Three loose dowel pins in the side of a small gripper need a cover that keeps them in and comes off with one screw when the jaws are changed.

- It lies in a round recess, 20 mm across and 1.3 mm deep. The recess floor is the datum.
- The pins are 4 mm across and end 0.3 mm below the floor. Their centres are 7.5 to 7.9 mm from the recess's centre.
- The screw is a countersunk M3 × 5 in the centre. Its tapped hole has a 90° countersunk mouth, 3.2 mm across at the floor. Its 90° head is 6 mm across and 1.7 mm high, and must not stand out or bottom on the floor before it clamps.
- The cover may rise at most 1 mm above the surface around the recess.
- The pins only shake against it; no working load reaches it.
- It is used beside injection moulds and handled at every jaw change.
- 1,000 a year.

With no working load, the screw's head sets the thickness. A 1.8 mm disc takes the whole 1.7 mm head with its top 0.1 mm below the surface, and stands 0.5 mm out of the recess. The head's cone then ends level with the floor, 3 mm across, and the tapped hole's 3.2 mm mouth lets it sink 0.1 mm further before it would bottom. The countersink is 6.6 mm across and runs into a 3.4 mm hole.

The pins lie close to the rim, so the disc fills the recess to cover them: 19.8 mm leaves 0.1 mm all round and still drops in by hand. The lower edge is broken by 0.3 mm to clear the recess's corner, and the upper one by 0.5 mm for the fingers.

I turn it from 6061-T6 bar, countersink it and part it off in one chucking. Red anodising protects it and shows which part to undo.

CAD program (CadQuery, mm):

```python
"""Cover disc. Keeps the pivot pins and the stop pin in. Origin: the middle of its underside."""

import cadquery as cq

BREAK = 0.3  # edge breaks and small lead-ins
RECESS_DEPTH = 1.3
DISC_D = 19.8
DISC_PROUD = 0.5
DISC_T = RECESS_DEPTH + DISC_PROUD
DISC_CHAMFER = 0.5
DISC_HOLE_D, DISC_SINK_D = 3.4, 6.6

result = (
    cq.Workplane("XY")
    .circle(DISC_D / 2)
    .extrude(DISC_T)
    .faces(">Z")
    .edges()
    .chamfer(DISC_CHAMFER)
    .faces("<Z")
    .edges()
    .chamfer(BREAK)
    .faces(">Z")
    .workplane(origin=(0, 0, DISC_T))
    .cskHole(DISC_HOLE_D, DISC_SINK_D, 90)
)
```
